- Purpose: a standing running surface for the rotating shaft seal of an orchard tractor's front hub.
- It slides over a fixed axle of 70 mm diameter.
- Datum: the outer face of the wheel bearing's inner ring, which one end of the part touches.
- Seal: made for a 90 mm shaft. Its lip runs 2.75 mm from the datum, at up to 60 rpm.
- A spacer tube, 83 mm outside and 71 inside, presses on the other end, 32 mm from the datum.
- The part passes side loads of up to 16 kN from bearing to spacer.
- During assembly the seal is already in the hub, so the part is pushed in under its lip.
- Mud, water and fertiliser lie against it. We need 20 a year.

Rust would wear out the lip, and a coating would wear off under it, so the sleeve is bare 304 stainless, turned, and then ground outside without lengthwise feed to Ra 0.2 to 0.8 µm, for the fine thread that turning leaves would carry liquid under the lip. It is softer than a hardened shaft, but it can be replaced without touching the axle.

The bore of 70.2 mm slides over the axle by hand. The outside is 90 mm for the seal and the length 32 mm, the distance from bearing to spacer. Each outer end is bevelled, 1 mm deep over 2 mm of length, so that the lip rides up instead of being cut. The lip then runs 0.75 mm past the bevel, which asks for care when the seal is pressed in. Both ends are alike, so the sleeve can't go in the wrong way round.

A plain bore wouldn't keep the bearing dry: water would creep along the 0.1 mm gap between bore and axle, and so get round the seal. So the bore has a groove at the middle of its length, 4 mm wide and 75 mm in diameter, for an NBR O-ring of 70 x 3 mm. The axle leaves the ring 2.5 mm of room, and so squeezes it by a sixth. The ring is greased before the sleeve is pushed onto the axle.

The side load presses on the spacer's 1,450 mm2: 16,000 / 1,450 = 11 MPa. At the groove the sleeve still has 1,940 mm2, so it is loaded less there.

The model, in CadQuery:

```python
"""Seal sleeve."""

import cadquery as cq

AXLE_D = 70
SLEEVE_D = 90
SLEEVE_L = 32
GROOVE_D = 75  # for an O-ring 70 x 3
GROOVE_W = 4

low, high = (SLEEVE_L - GROOVE_W) / 2, (SLEEVE_L + GROOVE_W) / 2

sleeve = (
    cq.Workplane("XZ")
    .polyline(
        [
            (AXLE_D / 2 + 0.1, 0),
            (SLEEVE_D / 2 - 1, 0),
            (SLEEVE_D / 2, 2),
            (SLEEVE_D / 2, SLEEVE_L - 2),
            (SLEEVE_D / 2 - 1, SLEEVE_L),
            (AXLE_D / 2 + 0.1, SLEEVE_L),
        ]
    )
    .close()
    .revolve(360, (0, 0), (0, 1))
)

groove = (
    cq.Workplane("XY", origin=(0, 0, low))
    .circle(GROOVE_D / 2)
    .extrude(high - low)
)

result = sleeve.cut(groove)
```
